Two sand canisters turn on a spindle at a rover's nose. This fixed housing between them holds spindle and drive; two a year. Datum: middle of the spindle's axis; x toward the rover, y along the axis, z up, in mm.
- Nose wall at x 59: M3 screws from behind at y ±35, z 9.8. Two pads stand 2.8 proud, centred on z 9.8: y -10 to 6, 24.7 high; y 8.2 to 27.3, 26.6 high.
- Servo: x 11 to 56, y -26 to 6, 24.7 high about z 9.8; four M2 screws from the -y side. Covers 15 wide stand 1.5 proud on both y faces.
- Its pinion, 25.6 across, centred at x 21, z 9.8, reaches y 21.5 with screws and meshes with a 24 mm gear on the spindle, which is 17 across.
- Lids at y ±35: spigot 62.6 across, 2 deep; three M2 screws each on a 54 circle, top, front and bottom.
- 0.35 kg in all, without sand, at 20 g; keep sand out.

The lids' spigots set the bore at 63 mm. With a 2.5 mm wall that makes a barrel 68 mm across and 70 long. Barrel, servo sleeve and neck are one PETG print, because gears mesh better when fewer joints lie between their axes. It is printed upright, on the end of a screw lug: the lugs reach 5 mm past the barrel's ends. So support goes under the barrel's lower end and the sleeve as well as the neck, and the lid's seat there is dressed flat afterwards.

The neck is 60 mm wide and 31 high, and open toward the rover. The servo slides in from there with its pinion already on, into a pocket with 0.2 mm of play and a groove for its cover. A 4 mm wall takes its four screws. The nose's pads plug the opening and place the neck.

At 20 g the drum pulls with 69 N, 59 mm from the wall, or 4.1 N m. Prising over the neck's edge, 15.5 mm from the screws, that puts about 130 N on each M3 insert.

Three ribs along the inside hold the lids' inserts at both ends. The barrel also has a crest and a hatch, 16 x 40 mm, closed with tape.

The model, in CadQuery:

```python
"""Drum housing. A barrel along y; its neck runs on inside as a sleeve round the servo, and is screwed to the nose."""

import math
import cadquery as cq

CLEAR = {2: 2.4, 2.5: 2.9, 3: 3.4, 4: 4.5, 5: 5.5}  # clearance holes
INSERT_LENGTH = {2: 3, 2.5: 4, 3: 4}  # heat-set inserts, d + 1 across
INSERT_ROOM = 2  # the hole goes on past the insert
SLIP = 0.2  # between printed pieces
WALL = 2.5
NOSE_X = -74
SERVO_NOSE = 10.1
SERVO_WIDTH = 24.7
SERVO_HEIGHT = 32
RIDGE = 1.5
RIDGE_WIDTH = 15
SERVO_HOLES = [(x, y) for x in (-32.75, -8.3) for y in (-10.25, 10.25)]
HORN_D = 20
HORN_THICK = 3
HORN_GAP = 0.5
HORN_TOP = SERVO_HEIGHT + HORN_GAP + HORN_THICK
HORN_LIP = 1
DRUM_X = -133
HOUSING_D, HOUSING_HALF = 68, 35
DRUM_SPIGOT = 2
DRUM_LID_CIRCLE = 54
DRUM_LID_ANGLES = (90, 180, 270)
MODULE = 0.8
PINION_TEETH = 30
SPINDLE_TEETH = 28
MESH_ANGLE = 25
GEAR_CENTRES = MODULE * (PINION_TEETH + SPINDLE_TEETH) / 2
MESH = (GEAR_CENTRES * math.cos(math.radians(MESH_ANGLE)), GEAR_CENTRES * math.sin(math.radians(MESH_ANGLE)))
DRUM_SERVO_Y, NECK_Y, NECK_HALF, NECK_SCREW_Y = -26, (-30, 30), 15.5, 35
GEAR_ROOM_Y, GEAR_ROOM_HALF = (DRUM_SERVO_Y + HORN_TOP - HORN_LIP - 0.5, NECK_Y[1] - WALL), 13.5
SPINDLE_D = 17
CREST, CREST_Y = [(8, 30), (10, 36.5), (18, 33), (30, 14), (15, 14)], (14, 29)
SIDES = (-1, 1)


def block(xs, ys, zs):
    """A box between two values on each axis."""
    return cq.Workplane(origin=(xs[0], ys[0], zs[0])).box(
        xs[1] - xs[0], ys[1] - ys[0], zs[1] - zs[0], centered=False
    )


def band(half):
    return (MESH[1] - half, MESH[1] + half)


def on_lid_circle(y, d):
    """An xz workplane at y, with the places of the lid screws on a circle of diameter d."""
    first, last = DRUM_LID_ANGLES[0], DRUM_LID_ANGLES[-1]
    return cq.Workplane("XZ", origin=(0, y, 0)).polarArray(d / 2, first, last - first, len(DRUM_LID_ANGLES))


face, pocket_half = NOSE_X - DRUM_X, SERVO_WIDTH / 2 + SLIP
nose, roof = MESH[0] - SERVO_NOSE - SLIP, DRUM_SERVO_Y + SERVO_HEIGHT + SLIP

crest = cq.Workplane("XZ", origin=(0, CREST_Y[1], 0)).polyline(CREST).close().extrude(CREST_Y[1] - CREST_Y[0])
bore = cq.Workplane("XZ").circle(HOUSING_D / 2 - WALL).extrude(HOUSING_HALF, both=True)
housing = (
    cq.Workplane("XZ")
    .circle(HOUSING_D / 2)
    .extrude(HOUSING_HALF, both=True)
    .union(block((0, face), NECK_Y, band(NECK_HALF)))
    .union(block((face - 10, face), (-NECK_SCREW_Y - 5, NECK_SCREW_Y + 5), band(6)))
    .union(crest)
    .cut(bore)
)

# inside
lugs = (
    on_lid_circle(0, DRUM_LID_CIRCLE + 3)
    .rect(10, 8)
    .extrude(HOUSING_HALF - DRUM_SPIGOT, both=True)
    .edges("|Y")
    .fillet(1.5)
)
housing = (
    housing.union(lugs)
    .union(block((SPINDLE_D / 2 + 0.7, face), (NECK_Y[0], GEAR_ROOM_Y[0]), band(NECK_HALF)))
    .cut(block((nose, face), (DRUM_SERVO_Y, roof), band(pocket_half)))
    .cut(block((nose, face), (roof, GEAR_ROOM_Y[0]), band(HORN_D / 2 + 0.5)))
    .cut(block((nose, face), GEAR_ROOM_Y, band(GEAR_ROOM_HALF)))
    .cut(block((nose, face), (DRUM_SERVO_Y - RIDGE - SLIP, DRUM_SERVO_Y), band(RIDGE_WIDTH / 2 + SLIP)))
    .cut(block((-22, -6), (-20, 20), (15, HOUSING_D)))  # the hatch under the tape
)

screws = [(MESH[0] - x, MESH[1] + y) for x, y in SERVO_HOLES]
screw_holes = (
    cq.Workplane("XZ", origin=(0, DRUM_SERVO_Y, 0))
    .pushPoints(screws)
    .circle(CLEAR[2] / 2)
    .extrude(DRUM_SERVO_Y - NECK_Y[0])
)
driver_hole = (
    cq.Workplane("XZ", origin=(0, NECK_Y[0], 0))
    .pushPoints(screws[-1:])
    .circle(4.6 / 2)
    .extrude(HOUSING_HALF + NECK_Y[0])
)
neck_inserts = (
    cq.Workplane("YZ", origin=(face, 0, MESH[1]))
    .pushPoints([(s * NECK_SCREW_Y, 0) for s in SIDES])
    .circle((3 + 1) / 2)
    .extrude(-(INSERT_LENGTH[3] + INSERT_ROOM))
)
lid_inserts = (
    on_lid_circle(HOUSING_HALF - DRUM_SPIGOT, DRUM_LID_CIRCLE)
    .circle((2 + 1) / 2)
    .extrude(INSERT_LENGTH[2] + INSERT_ROOM)
)
housing = (
    housing.cut(screw_holes)
    .cut(driver_hole)
    .cut(neck_inserts)
    .cut(lid_inserts)
    .cut(lid_inserts.mirror("XZ"))
)

result = housing
```
